This plate is the floor of a six-armed cargo aircraft. It ties the arms together and carries the slung load. Datum: the centre, x to the nose, y to the left.

- Arms at 30°, 90° and so on. Clamps 35 mm wide take M3 screws at radii 111 and 142 mm, 14 mm either side of the arm's line. A 3 mm pin at 111 mm stands 2.5 mm below each inner clamp. The outer clamp may overhang.
- M3 standoffs at (±82, 0) and (±62, ±52).
- Circuit boards: M3, 30.5 mm square, at the centre.
- Transmitter: M2, 20 mm square, about (-108, 19).
- USB socket: M2 at (56.5, 77) and (71.5, 77).
- Antenna holder: M3 at (-143, 0) and (-153, 0).
- A cable tie round two 8.5 mm leads at (-125, -23).
- Payload on 25 mm straps: 340 N downward in all.
- Low cost and weight; 300 a year.

Everything here is a hole pattern in one plane, so the part is a flat sheet, drilled and routed in one set-up. Phenolic laminate insulates under the circuit boards and costs far less than carbon plate.

At 4 mm it is thicker than the 2.5 mm the arm pins reach, so they stay inside it. Their holes are 3.1 mm.

The straps need an edge to pull on. Pairs of 28 x 4 mm slots, 12 mm apart, leave four bridges 8 mm wide. Each takes 85 N. As a simple beam 28 mm long, its moment is 298 N mm on a modulus of 21 mm³, or 14 MPa.

The outline is 320 x 300 mm. Each arm gets a tab that ends at 150 mm, 8 mm beyond its outer screws. Four three-sided windows between the arms and one rectangular window toward the nose take out weight. Two 4.5 mm holes, 18 mm apart, let the cable tie through.

CAD program (CadQuery, mm):

```python
"""Bottom plate."""

import math
import cadquery as cq

ARM_ANGLES = [30 + 60 * k for k in range(6)]
BOTTOM_T = 4
CLEAR = {2: 2.4, 3: 3.4, 4: 4.5}
CLAMP_SPAN = 28
LONG_PITCH = 18
LONG_AT = 151
SHORT_AT = 111
PIN_HOLE = 3.1
ROOT_SCREWS = [SHORT_AT, LONG_AT - LONG_PITCH / 2, LONG_AT + LONG_PITCH / 2]
TIP_W = 38
END_W = 44
BOTTOM_TIP, BOTTOM_END, BOTTOM_SHOULDER = 150, 160, 143
BOTTOM_WINDOW = [(27, 124), (32, 84), (96, 84)]
PAYLOAD_SLOTS = [(x, y, 28, 4, 0) for x in (-36, 36) for y in (62, 74)]  # four bridges for 25 mm straps
LIGHTENING = [(96, -26), (140, -26), (140, 26), (96, 26)]
STANDOFFS = [(82, 0), (62, 52), (-62, 52), (-82, 0), (-62, -52), (62, -52)]
TIE_T = 1
MAIN_D = 8.5
STACK = 30.5  # M3 flight-controller stack, 30.5 x 30.5
VTX_HOLES = 20
VTX_AT = (-108, 19)
SERVICE_AT = (64, 77)
SERVICE_HOLES = 15
HOLDER_SCREWS = (-143, -153)
MAIN_GRIP = (-125, -23)


def polar(angle, along, across=0):
    """The point that lies along a ray at that angle, and across it to the left."""
    c, s = math.cos(math.radians(angle)), math.sin(math.radians(angle))
    return along * c - across * s, along * s + across * c


def square(x, y=None, at=(0, 0)):
    """The four corners of a hole pattern."""
    return [(at[0] + i * x / 2, at[1] + j * (y or x) / 2) for i, j in ((1, 1), (-1, 1), (-1, -1), (1, -1))]


def both_sides(half):
    """A whole outline from its left half."""
    return half + [(x, -y) for x, y in reversed(half)]


def root_holes(radii):
    return [polar(a, r, side * CLAMP_SPAN / 2) for a in ARM_ANGLES for r in radii for side in (1, -1)]


def rounded(points, radius):
    return cq.Workplane("XY").polyline(points).close().extrude(BOTTOM_T).edges("|Z").fillet(radius)


def windows(points, radius, ends=(1,)):
    """A window on both sides, and at both ends if asked."""
    return [rounded([(end * x, side * y) for x, y in points], radius) for end in ends for side in (1, -1)]


def slots(rows):
    """Slots on both sides of the centre line."""
    return [
        cq.Workplane("XY").center(x, side * y).slot2D(length, width, side * angle).extrude(BOTTOM_T)
        for x, y, length, width, angle in rows
        for side in (1, -1)
    ]


def service_screws():
    return [(SERVICE_AT[0] + side * SERVICE_HOLES / 2, SERVICE_AT[1]) for side in (1, -1)]


def bottom_holes():
    """The bottom plate's holes, by drill size."""
    tie = [(MAIN_GRIP[0], MAIN_GRIP[1] + side * (MAIN_D + TIE_T / 2)) for side in (1, -1)]
    return {CLEAR[3]: [*root_holes(ROOT_SCREWS[:2]), *STANDOFFS, *square(STACK), *[(x, 0) for x in HOLDER_SCREWS]], CLEAR[2]: [*square(VTX_HOLES, at=VTX_AT), *service_screws()],
            CLEAR[4]: tie, PIN_HOLE: [polar(a, SHORT_AT) for a in ARM_ANGLES]}


half = TIP_W / 2
corners = ((BOTTOM_SHOULDER, -half - 2), (BOTTOM_TIP, -half + 1), (BOTTOM_TIP, half - 1), (BOTTOM_SHOULDER, half + 2))
tips = [polar(a, *corner) for a in ARM_ANGLES[:3] for corner in corners]

plate = rounded(both_sides([(BOTTOM_END, END_W / 2), *tips[1:-1], (-BOTTOM_END, END_W / 2)]), 4)
for opening in [*windows(BOTTOM_WINDOW, 5, (1, -1)), *slots(PAYLOAD_SLOTS), rounded(LIGHTENING, 6)]:
    plate = plate.cut(opening)
for size, places in bottom_holes().items():
    plate = plate.faces(">Z").workplane(origin=(0, 0, 0)).pushPoints(places).hole(size)

result = plate
```
